Two of a toy quadcopter's four rotors turn anticlockwise seen from above, and need this propeller. Users replace it themselves.

Heights in millimetres from the top of its driving adapter:

- Adapter: Ø4.2 with two flats 3.5 across, slightly tapered, reaching down to a flange at −11.6; pilot in its top for a 1.7 × 6 screw, head Ø3.2.
- Motor tower: top at −6.25, Ø11.6, centred 13 from the axis.
- Nearest neighbouring rotor: 140 away, with a propeller of the same size.
- Thrust 52 g at 6,300 rpm for about 6.8 mN·m; must bear 0.6 N of lift.
- It will strike walls and furniture.
- 200,000 a year.

Strikes rule out a brittle plastic, so it is moulded in polypropylene, which bends and recovers.

Neighbours 140 mm apart allow a radius below 70. I take 63.5, which leaves nearly 13 mm between discs. Two blades keep it simple to mould and to park.

The blade is 21.7 mm wide in plan at radius 23 and about 11 near the tip. Its pitch falls from 22° to about 8° as the air speed grows. Thickness falls from 1.4 to 0.8 mm, and the edges are left 0.75 mm blunt so that the mould fills. The tip's corners are rounded.

The hub slips over the adapter with 0.1 mm of play across the flats, which carry the torque. A funnel at its foot finds them. Its 1.35 mm roof rests on the adapter's end and is clamped by the screw, whose head sinks in a counterbore. An oval cap thickens the blade roots.

The two clockwise rotors take this propeller's mirror image on the same adapter, so a user can swap them, and a swapped one pushes its corner down and tips the craft over at take-off. To tell them apart, the top of each blade has a raised letter A near the hub, 3 mm tall and 0.2 mm high. An A still reads A when mirrored, so I ask the mirror image's designer to put a B of the same size in its place; the user's instructions must show A at front right and rear left.

The part in build123d (millimetres):

```python
"""Propeller A. Heights are from the floor under the standing craft: the top of the adapter, the brief's datum, is at z = 63.65."""

import functools
import math
from build123d import *

DRAFT = 1.0
RIB_DRAFT = 0.6
BIG_CLEAR = 1.9
ADAPTER_Z = 51.15
ADAPTER_D = 4.2
ADAPTER_FLATS = 3.5
ADAPTER_LENGTH = 12.5
ADAPTER_FLANGE = 0.9
HUB_D, HUB_BOTTOM, HUB_TOP, HUB_CAP, PROP_SEAT = 6.4, 52.2, 67.4, (6.4, 3.4, 63.2), 65
PROP_R, BLADE_EDGE, CAMBER = 63.5, 0.75, 0.05  # the edges are blunt, so that the mould fills
BLADE = [  # radius, leading edge (y, z), trailing edge (y, z), thickness
    (2, (2.2, 66.2), (-2.2, 64), 1.4), (9, (5.7, 66.6), (-8.6, 61.2), 1.4), (16, (7.8, 66.8), (-12.9, 58.6), 1.3),
    (23, (8.1, 66.8), (-13.6, 58.1), 1.1), (30, (7.3, 66.7), (-12.3, 59.1), 1.0), (37, (6.5, 66.6), (-11, 60.7), 0.9),
    (44, (5.6, 66.4), (-9.8, 62), 0.9), (51, (4.8, 66.1), (-8.7, 63), 0.8), (58, (3.9, 65.9), (-7.8, 63.8), 0.8),
    (65, (3.1, 65.7), (-7.1, 64.3), 0.8)]
MARK_HEIGHT = 0.2  # raised letter A on each blade, its top outward; the mirror image needs a B here, as a mirrored A still reads A
MARK = [(10, -1.5), (13, -0.3), (13, 0.3), (10, 1.5), (10, 0.9), (10.6, 0.66), (10.6, -0.66), (10, -0.9)]
MARK_EYE = [(11.15, -0.44), (12.25, 0), (11.15, 0.44)]


def lean(height, draft=DRAFT):
    return abs(height) * math.tan(math.radians(draft))


def rect(x0, x1, y0, y1):
    return [(x0, y0), (x1, y0), (x1, y1), (x0, y1)]


def inset(outline, by):
    """The outline with each side moved inward."""
    turn = math.copysign(1, sum(a[0] * b[1] - a[1] * b[0] for a, b in zip(outline, [*outline[1:], outline[0]])))
    moved = []
    for a, b, c in zip([outline[-1], *outline], outline, [*outline[1:], outline[0]]):
        u, v = (Vector(b) - Vector(a)).normalized(), (Vector(c) - Vector(b)).normalized()
        step = (u + v) * (turn * by / (1 + u.dot(v)))
        moved.append((b[0] - step.Y, b[1] + step.X))
    return moved


def ruled(rings):
    return Solid.make_loft([Wire.make_polygon(ring) for ring in rings], ruled=True)


def tiers(outline, *levels):
    """A solid on the outline, through levels (z, how far in)."""
    return ruled([[(x, y, z) for x, y in inset(outline, by)] for z, by in levels])


def slab(outline, z0, z1, draft=RIB_DRAFT):
    """A prism that narrows from z0 to z1."""
    return tiers(outline, (z0, 0), (z1, lean(z1 - z0, draft)))


def pin(at, z0, z1, d, draft=RIB_DRAFT):
    """A round boss or core pin that narrows from z0 to z1."""
    plane = Plane((*at, z0), x_dir=(1, 0, 0), z_dir=(0, 0, z1 - z0))
    if not draft:
        return Solid.make_cylinder(d / 2, abs(z1 - z0), plane)
    return Solid.make_cone(d / 2, d / 2 - lean(z1 - z0, draft), abs(z1 - z0), plane)


def rod(start, end, d, end_d=None):
    way = Vector(end) - Vector(start)
    plane = Plane(start, z_dir=way)
    return Solid.make_cone(d / 2, end_d / 2, way.length, plane) if end_d else Solid.make_cylinder(d / 2, way.length, plane)


def cut(solids):
    add(solids, mode=Mode.SUBTRACT)


def one(builder):
    (solid,) = builder.part.solids()
    return solid


def two_flats(d, across, z0, z1):
    return pin((0, 0), z0, z1, d) & slab(rect(-across / 2, across / 2, -d, d), z0, z1)


def camber_line(r, lead, trail, rise=0, at_edges=0):
    """The blade's cambered chord at radius r, from the leading to the trailing edge."""
    middle = (lead[1] + trail[1]) / 2 + CAMBER * (lead[0] - trail[0]) + rise
    ends = [(r, y, z + at_edges) for y, z in (lead, trail)]
    return [ends[0], (r, (lead[0] + trail[0]) / 2, 2 * middle - (ends[0][2] + ends[1][2]) / 2), ends[1]]


@functools.cache
def make_propeller_a():
    """Turns anticlockwise, seen from above."""
    sections = []
    for r, lead, trail, thick in BLADE:
        upper, lower = (camber_line(r, lead, trail, way * thick / 2, way * BLADE_EDGE / 2) for way in (1, -1))
        sections.append(Wire([Edge.make_bezier(*upper), Edge.make_line(upper[2], lower[2]), Edge.make_bezier(*lower[::-1]), Edge.make_line(lower[0], upper[0])]))
    with BuildPart() as blade:
        add(Solid.make_loft(sections))
        with BuildSketch(Plane.XY.offset(HUB_BOTTOM)) as tip:
            Polygon((0, -20), (PROP_R - 35, -20), (PROP_R, -6.4), (PROP_R, 2.5), (PROP_R - 35, 14), (0, 14), align=None)
            fillet(tip.vertices().group_by(Axis.X)[-1], 2.8)
        extrude(amount=20, mode=Mode.INTERSECT)
        letter = slab(MARK, HUB_CAP[2], HUB_TOP) - slab(MARK_EYE, HUB_CAP[2], HUB_TOP, -RIB_DRAFT)
        add(letter & (Pos(0, 0, MARK_HEIGHT) * one(blade)))  # its face follows the blade's top
    with BuildPart() as propeller:
        add(pin((0, 0), HUB_BOTTOM, HUB_CAP[2] + 1, HUB_D - 0.2, -RIB_DRAFT))
        for z, shrink in ((HUB_CAP[2], 0), (HUB_TOP - 0.6, 0.05), (HUB_TOP, 0.7)):  # oval cap over the blade roots
            with BuildSketch(Plane.XY.offset(z)):
                Ellipse(HUB_CAP[0] - 2 * shrink, HUB_CAP[1] - shrink / 2)
        loft(ruled=True)
        with PolarLocations(0, 2):
            add(blade.part)
        cut(two_flats(ADAPTER_D + 0.1, ADAPTER_FLATS + 0.1, ADAPTER_Z + ADAPTER_FLANGE, ADAPTER_Z + ADAPTER_LENGTH))
        cut(rod((0, 0, HUB_BOTTOM), (0, 0, HUB_BOTTOM + 1.4), ADAPTER_D + 0.7, ADAPTER_FLATS))  # funnel onto the flats
        with Locations((0, 0, HUB_TOP)):
            CounterBoreHole(BIG_CLEAR / 2, 1.9, HUB_TOP - PROP_SEAT)
    return one(propeller)


result = make_propeller_a()
```
